- Control face of a benchtop spin coater. It closes the case front, which leans back 15°.
- Datum: middle of the lower front rail's lower edge; x to the right, v up the slope.
- Two 10 mm rails, at v 0 to 10 and 120 to 130, take M3 screws at x −120, 0 and 120, v 5 and 125. Their faces lie 2 mm behind the front edges of the side plates, which stand 250 mm apart.
- A sponge cord on the upper rail leans on the panel's back from v 128.3 to 130.
- Motor driver: body 52 × 80 mm at (−74, 67), M4 screws 45 mm above and below its middle.
- Two timers: bodies 44.8 mm square at (12, 68.5) and (62.5, 68.5).
- Two M16 buttons at (105.5, 83) and (105.5, 53).
- Fingers push with up to 10 N. Resist, acetone and alcohol are wiped off daily.
- 100 a year.

Everything here mounts through one flat face, so the part is a flat sheet with cut-outs. Laser cutting needs no tool for 100 a year. I use brushed 5052 aluminium, which stands the daily solvent wipe.

- At 2 mm thick, the panel lies flush with the side plates' front edges.
- It is 249.4 mm wide, which leaves 0.3 mm a side. At 130 mm high it covers both rails and backs the sponge cord.
- The driver's opening is 53 × 81 mm, 0.5 mm clear all round. The timers' are 45.2 mm square, 0.2 mm clear a side. The button holes are 16.2 mm.
- The web between the timers is 5.3 mm wide and 45.2 mm long. With its ends held, 10 N in the middle gives 10 × 45.2 / 8 = 57 N·mm. Over 3.5 mm³ that is 16 MPa, far below the roughly 190 MPa at which 5052-H32 yields.
- Six 3.4 mm holes take the rail screws, and two of 4.5 mm the driver's.

The part in build123d (millimetres):

```python
"""Front panel. The origin lies in its outer face, 4.5 below its lower edge: y is the brief's v plus 4.5, and z points outward."""

from build123d import *

CLEAR = {3: 3.4, 4: 4.5}  # clearance holes
CORNER_R = 0.5
PANEL_PLAY = 0.2
CASE_W = 258
SIDE_T = 4
INNER_W = CASE_W - 2 * SIDE_T
SHEET_W = INNER_W - 0.6
PANEL_T, PANEL_H, PANEL_V = 2, 130, 4.5
PANEL_SCREW_X = (-120, 0, 120)
RAIL = 10
DRIVER_AT = (-74, 71.5)
DRIVER_CUT = (53, 81)
DRIVER_SCREW_V = 45
TIMERS_AT = [(12, 73), (62.5, 73)]
TIMER_CUT = 45.2
BUTTONS_AT = [(105.5, 87.5), (105.5, 57.5)]
BUTTON_HOLE = 16


def panel_screws(low):
    return [(x, low + v) for x in PANEL_SCREW_X for v in (RAIL / 2, PANEL_H - RAIL / 2)]


def panel_blank(low):
    """The outline of a panel with its six screw holes; low is its lower edge."""
    with BuildSketch(mode=Mode.PRIVATE) as blank:
        with Locations((0, low + PANEL_H / 2)):
            RectangleRounded(SHEET_W, PANEL_H, CORNER_R)
        with Locations(*panel_screws(low)):
            Circle(CLEAR[3] / 2, mode=Mode.SUBTRACT)
    return blank.sketch


with BuildPart() as panel:
    extrude(panel_blank(PANEL_V), amount=-PANEL_T)
    with BuildSketch():
        with Locations(DRIVER_AT):
            Rectangle(*DRIVER_CUT)
            with GridLocations(0, 2 * DRIVER_SCREW_V, 1, 2):
                Circle(CLEAR[4] / 2)
        with Locations(*TIMERS_AT):
            Rectangle(TIMER_CUT, TIMER_CUT)
        with Locations(*BUTTONS_AT):
            Circle((BUTTON_HOLE + PANEL_PLAY) / 2)
    extrude(amount=-PANEL_T, mode=Mode.SUBTRACT)

result = panel.part
```
